This is the lower side skin of a sweeping robot, behind the front bumper on the right. It covers a rear wheel and takes scrapes.

Datum: the skin's front edge, the floor, and the robot's centre line.
- It continues the bumper's section: 463 out from 400 to 443 high; leaning out by 9.6 more toward 80 high; above 443 running in by 54 to 473 high, then upright to 483, where the upper body begins.
- Lower edge: meets the bumper's at 154 high, falls to 110 at 97 back, and runs on at 110 to 946 back, where the tail starts to rise.
- Wheel: 254 in diameter, axle 729 back and 127 high. The axle's end stands 472 out and needs 5 clear.
- Supports behind the skin: 489 and 984 back, each at 270 and 370 high; a magnet seat 30 back, 414 high.
- A sensor's neck, 12, through a hole of 16 at 585 back, 391 high; a lamp's lead, 2.5, through a hole of 8 at 1029 back, 418 high.
- Length: up to 1160.
- Sun, rain, stones. 200 a year.

The axle's end stands 472 out, but at that height the inside of a 4 mm skin is only at 467. Moving the whole side out would widen the whole body, so I raise a shallow round bulge over the wheel, 14 high and 178 in radius, fading out at 238. It leaves about 9 over the axle.

A skin over a metre long at 200 a year is vacuum-formed, in 4 mm ABS. All its faces, the bulge and the inward shoulder included, open toward the outside, so it comes off the tool sideways in one pull. The shoulder at the top also stiffens the long edge. Bare ABS yellows and turns brittle in the sun, so the skin is painted.

The router then trims the outline: a 60 radius at the lower front corner and at the rearmost point, and a tail that slants up from the sill. It also cuts the two holes and a groove 3 wide and 1 deep down the tail. The groove's floor follows the skin where it turns upright at 400 high and where it bends in to the shoulder, so 3 of the wall is left all the way up. A floor that ran on straight would be 1.9 deep at 431 and leave only 2.1. Four M6 collars and a magnet, each 12 high, are bonded behind; the supports are screwed to the collars from inside, so no screw shows.

The model, in build123d:

```python
"""Right lower flank. y is up from the floor, z outward from 380 beside the centre line, x forward; the front edge is at x = -283.
It is drawn as its left twin, with y rearward and z up, and mirrored at the end. Only the left twin has a door."""

import math
from functools import cache
from build123d import *

WALL = 4  # vacuum-formed ABS, thickness
GAP = 2  # between two panels
GROOVE_Z = 483
SILL_BASE = Plane.YZ.offset(380)
NOSE_Y, PLAN = -195, [(700, 18), (345, 80), (760, 88)]
SILL_Z = 110
SEAM_Y = 281  # the bumper's rear end; the skin begins a gap behind it
BAND_Z = 418.5
SECTION = [(80, -6, 9.6, 0), (276, 2, 3.7, 40), (305, 21, 2.8, 12), (400, 0, 0, 60), (443, 0, 0, 20), (473, -60, -54, 6), (GROOVE_Z, -60, -54, 0)]
ARCH = [(-30, 258), (45, 248), (130, 222), (205, 188), (SEAM_Y, 154)]  # y, z of the bumper's lower edge; the skin takes up its last height
TAIL = [(1368, GROOVE_Z), (1396, 446), (1420, 282), (1229, SILL_Z)]
TAIL_SEAM, SEAM_CUT = [(1236, 445), (1272, 140)], (3, 1)  # a routed groove that only looks like a joint: its ends (y, z), its width and depth
DOOR_Y, DOOR_Z, DOOR_R = (285, 682), 362, 16
DOOR_NOSE, DOOR_NOSE_R = (380, SILL_Z), 60
BULGE_AT, BULGE_R, BULGE_FOOT, BULGE_H = (998, 148), 178, 238, 14
SIDE_PODS, SIDE_POD_Z = (247, 868), 391
POD_HOLE = 16
TAIL_LAMP_Y = 1342


def sin(a):
    return math.sin(math.radians(a))


def cos(a):
    return math.cos(math.radians(a))


def tan(a):
    return math.tan(math.radians(a))


def bent(points, radii, shift=0.0):
    """Edges of a path in the XY plane with rounded corners, shifted to its left."""
    p = [Vector(*q) for q in points]
    ways = [(b - a).normalized() for a, b in zip(p, p[1:])]
    lefts = [Vector(-w.Y, w.X) for w in ways]
    edges, last = [], p[0] + lefts[0] * shift
    for i, r in enumerate(radii):
        turn = math.atan2(ways[i].cross(ways[i + 1]).Z, ways[i].dot(ways[i + 1]))
        run, hand = r * math.tan(abs(turn) / 2), math.copysign(1, turn)
        centre = p[i + 1] - ways[i] * run + lefts[i] * hand * r
        arc = [centre + n * (shift - hand * r) for n in (lefts[i], (lefts[i] + lefts[i + 1]).normalized(), lefts[i + 1])]
        edges += [Edge.make_line(last, arc[0]), Edge.make_three_point_arc(*arc)]
        last = arc[2]
    return edges + [Edge.make_line(last, p[-1] + lefts[-1] * shift)]


def panel(wall, outline, base, depth=320):
    """What the router leaves of a formed wall: all that stands over the outline. The panel's origin is that of its trim plane."""
    with BuildPart() as trimmed:
        add(wall)
        extrude(Pos(base.z_dir * -20) * outline, amount=depth, dir=base.z_dir, mode=Mode.INTERSECT)
        split(bisect_by=base)
    with BuildPart() as part:
        add(base.to_local_coords(trimmed.part))
    return part.part


def plan_point(angle):
    """The left half of the lower plan, where its normal has turned by angle from straight ahead."""
    x, y, start = 0, NOSE_Y, 0
    for r, end in PLAN:
        to = min(angle, end)
        x, y, start = x + r * (sin(to) - sin(start)), y + r * (cos(start) - cos(to)), to
    return x, y


HALF_BODY = plan_point(PLAN[-1][1])[0] + (SEAM_Y - plan_point(PLAN[-1][1])[1]) / tan(PLAN[-1][1])
SILL_LEAN = math.degrees(math.atan2(SECTION[0][2], SECTION[3][0] - SECTION[0][0]))


def sill_x(z):
    """The outside of the lower flank at height z."""
    return HALF_BODY + max(SECTION[3][0] - z, 0) * tan(SILL_LEAN)


@cache
def flank_body(inset):
    """The lower flank with its wheel bulge, solid to the inside."""
    rows = [SECTION[0], *SECTION[3:]]
    edges = bent([(HALF_BODY + out, z) for z, _, out, _ in rows], [row[3] for row in rows[1:-1]], inset)
    a, b = edges[0] @ 0, edges[-1] @ 1
    y, z = BULGE_AT
    axis = Plane((sill_x(z) - inset, y, z), x_dir=(0, 1, 0), z_dir=(cos(SILL_LEAN), 0, sin(SILL_LEAN)))
    rim = BULGE_R - inset * 0.2
    with BuildPart() as part:
        with BuildSketch(Plane.XZ.offset(-200 + inset)):
            add(Face(Wire([*edges, *Wire.make_polygon([b, (360, b.Y), (360, a.Y), a], close=False).edges()])))
        extrude(amount=-1300 - 2 * inset)
        with BuildSketch(Plane(axis.origin, x_dir=axis.x_dir, z_dir=axis.y_dir * -1)):
            with BuildLine():
                blend = ThreePointArc((rim, BULGE_H), ((rim + BULGE_FOOT) / 2, BULGE_H * 0.3), (BULGE_FOOT, -0.5))
                Polyline(blend @ 1, (BULGE_FOOT, -3), (0, -3), (0, BULGE_H), blend @ 0)
            make_face()
        revolve(axis=Axis(axis.origin, axis.z_dir))
    return part.part


def lower_flank_outline(door):
    with BuildSketch(SILL_BASE) as outline:
        Polygon((SEAM_Y + GAP, GROOVE_Z + 5), (SEAM_Y + GAP, ARCH[-1][1]), DOOR_NOSE, *TAIL[::-1], (TAIL[0][0], GROOVE_Z + 5), align=None)
        fillet(outline.vertices().sort_by(Axis.X)[-1], 60)
        fillet(outline.vertices().sort_by_distance(DOOR_NOSE)[0], DOOR_NOSE_R)
        if door:
            with Locations((DOOR_Y[1] + GAP - 300, DOOR_Z + GAP - 200)):
                RectangleRounded(600, 400, DOOR_R + GAP, mode=Mode.SUBTRACT)
        for at, d in (((SIDE_PODS[1], SIDE_POD_Z), POD_HOLE), ((TAIL_LAMP_Y - 30, BAND_Z), 8)):
            with Locations(at):
                Circle(d / 2, mode=Mode.SUBTRACT)
    return outline.sketch


def tail_seam():
    """What the router takes out for the groove, on the trim plane. Its floor is the skin set in by the groove's depth, so it follows every bend."""
    top, foot = [Vector(*point) for point in TAIL_SEAM]
    with BuildPart() as part:
        with BuildSketch(Plane((top + foot) / 2, x_dir=top - foot, z_dir=(0, 0, 1))):
            SlotCenterToCenter((top - foot).length, SEAM_CUT[0])
        extrude(amount=170)
        add(SILL_BASE.to_local_coords(flank_body(SEAM_CUT[1])), mode=Mode.SUBTRACT)
    return part.part


def lower_flank(door):
    with BuildPart() as part:
        add(panel(flank_body(0) - flank_body(WALL), lower_flank_outline(door), SILL_BASE, 170))
        add(tail_seam(), mode=Mode.SUBTRACT)
    return part.part


shape = lower_flank(door=False)

with BuildPart() as part:
    add(shape)
    mirror(about=Plane.YZ, mode=Mode.REPLACE)

result = part.part
```
